We need a roof for the robot's cargo bay that is also the floor of the small electronics space above. Datum: the bay's centre, doors toward −y.

- Posts limit the width at x ±192. Front and back rails have flanges from y ±179 to ±203; the roof is screwed up against them at (±120, ±189), M4.
- Two door latches stand on top at (±55, −164), about 150 g each. Each has two M3 threads 20 mm apart along x, and an 8 mm bolt that drops through between them. Side load on a bolt: up to 50 N.
- A router at (70, 70) has M3 threads, 80 × 50 apart.
- A circuit board at (−70, 20) has M3 holes, 56 × 86 apart, and needs 10 mm of air below.
- Four M4 button-head screws above, at (±160, ±135), must be reached from the bay; snap-in plugs close the openings.

300 a year.

The loads are light and everything stands on one plane, so a flat plate is enough. I cut it from 2 mm aluminium, 383 × 402 mm, which leaves half a millimetre to the posts on each side. Laser cutting places the holes for latches and bolts in one go, so they line up without a drill jig.

Latches and router have threads of their own, so they are held from below through 3.4 mm holes. The bolts pass through 9 mm holes, half a millimetre clear all round. The holes for the board are 4.2 mm and take press-in standoffs 12 mm long. These sit flush with the underside, so 2 mm of their length is in the sheet and 10 mm gives the air; they leave no loose nuts above.

The four access holes are 12 mm, so an M4 button head of 7.6 mm passes through with its driver, and a standard plug fits. As they open into the locked bay, nobody can undo those screws with the doors shut.

CAD program (build123d, mm):

```python
"""Ceiling. Roof of the bay and floor of the electronics above it; the four M4 screws overhead are reached through its plugged holes, from the locked bay only. The origin lies on its underside, over the bay's centre."""

from build123d import *

CLEAR = {3: 3.4, 4: 4.5, 5: 5.5, 6: 6.6, 8: 9}
STANDOFF_D = 4.2
BOARD_GRID = (56, 86)
BAY_X = 192
RAIL_SCREW = (120, 189)
CEILING_T = 2
LINER_BACK = 201
LATCH_X = 55
LATCH_Y = -164
BOLT_D = 8
LATCH_PITCH = 20
LOCK_BOARD_AT, ROUTER_AT, ROUTER_GRID = (-70, 20), (70, 70), (80, 50)
SPACER_X = 160
SPACER_Y = 135
ACCESS_D = 12


def four(x, y):
    return [(x, y), (-x, y), (-x, -y), (x, -y)]


def grid(centre, pitch):
    return [(centre[0] + x, centre[1] + y) for x, y in four(pitch[0] / 2, pitch[1] / 2)]


def holes(points, d):
    """Holes right through along z."""
    with Locations(*points):
        Hole(d / 2)


def block(l, w, z0, z1, centre=(0, 0), r=0, mode=Mode.ADD):
    """A rectangular pad or pocket between two heights."""
    with BuildSketch(Plane.XY.offset(z0)) as outline:
        with Locations(centre):
            RectangleRounded(l, w, r) if r else Rectangle(l, w)
    extrude(outline.sketch, z1 - z0, mode=mode)


LATCH_SCREWS = [(s * LATCH_X + t * LATCH_PITCH / 2, LATCH_Y) for s in (1, -1) for t in (1, -1)]

with BuildPart() as ceiling:
    block(2 * BAY_X - 1, 2 * LINER_BACK, 0, CEILING_T, r=2)
    holes(four(*RAIL_SCREW), CLEAR[4])
    holes(four(SPACER_X, SPACER_Y), ACCESS_D)
    holes(LATCH_SCREWS + grid(ROUTER_AT, ROUTER_GRID), CLEAR[3])
    holes([(s * LATCH_X, LATCH_Y) for s in (1, -1)], BOLT_D + 1)
    holes(grid(LOCK_BOARD_AT, BOARD_GRID), STANDOFF_D)

result = ceiling.part
```
